- Tells an inductive sensor that a turning plate has reached a station.
- Datum: the plate's underside, depths downward. The plate has M4 threads, 7.5 mm deep, on a 136 mm circle.
- The sensor is an M8 type, fixed, looking inward along a radius 8.5 mm below the datum. It is set 1 mm from the part.
- Passing room: fixed parts lie 11 mm below the datum, and others inside a radius of 64.3 mm. The wall outside has a radius of 76 mm.
- Users move the part to another thread from below, through a hole of 8.8 mm, with a common hand tool.
- Light duty: no load but starts and stops. Dry, some grease.
- Four to a table, 800 a year.

An inductive sensor wants steel, and 800 small turned parts a year want steel that cuts freely: 11SMnPb30, zinc-plated.

The sensor's axis is 8.5 mm down, so the target is a long head, 10.5 mm, which reaches 2 mm past the axis and still passes 0.5 mm over the fixed parts below. Its diameter is 6 mm. On the 136 mm circle it spans radii of 65 to 71 mm, 0.7 mm outside the nearest neighbour, and it goes through the 8.8 mm hole with room to spare.

A 1 mm slot, 1.5 deep, across the end takes an ordinary screwdriver from below. The M4 shank is 6 mm long, short of the thread's 7.5, so the head always seats on the plate. A Ø3 neck under the head lets the threading tool run out.

The part in build123d (millimetres):

```python
"""Signal screw, drawn upside down: z = 0 is the plate's underside, and the head's z is its depth below that."""

from build123d import *

M4 = (4, 0.7)
EDGE = 0.5
SIGNAL_HEAD_D = 6
SIGNAL_HEAD_H = 10.5
SIGNAL_L = 6
SIGNAL_NECK_D = 3
SIGNAL_NECK_W = 1.5
SIGNAL_SLOT_W = 1
SIGNAL_SLOT_DEPTH = 1.5
ON_BASE = (Align.CENTER, Align.CENTER, Align.MIN)
HANGING = (Align.CENTER, Align.CENTER, Align.MAX)


def rims(shape, diameter, z):
    """The circular edges of that diameter at that height."""
    return [e for e in shape.edges().filter_by(GeomType.CIRCLE) if abs(2 * e.radius - diameter) < 1e-4 and abs(e.arc_center.Z - z) < 1e-4]


def groove(root_d, outer_d, from_z, width, corner_r=0):
    """A groove round the outside, with square or rounded corners at its root."""
    with BuildSketch(Plane.XZ) as section:
        with Locations((root_d / 2, from_z)):
            Rectangle((outer_d - root_d) / 2, width, align=(Align.MIN, Align.MIN))
        if corner_r:
            fillet(section.vertices().group_by(Axis.X)[0], corner_r)
    revolve(section.sketch, Axis.Z, mode=Mode.SUBTRACT)


# Its long head hangs in front of the sensor and passes through the access hole
with BuildPart() as screw:
    Cylinder(SIGNAL_HEAD_D / 2, SIGNAL_HEAD_H, align=ON_BASE)
    Cylinder(M4[0] / 2, SIGNAL_L, align=HANGING)
    groove(SIGNAL_NECK_D, SIGNAL_HEAD_D, -SIGNAL_NECK_W, SIGNAL_NECK_W)
    chamfer(rims(screw, M4[0], -SIGNAL_L) + rims(screw, SIGNAL_HEAD_D, SIGNAL_HEAD_H), EDGE)
    with Locations((0, 0, SIGNAL_HEAD_H)):
        Box(SIGNAL_SLOT_W, SIGNAL_HEAD_D + 1, SIGNAL_SLOT_DEPTH, align=HANGING, mode=Mode.SUBTRACT)

result = screw.part
```
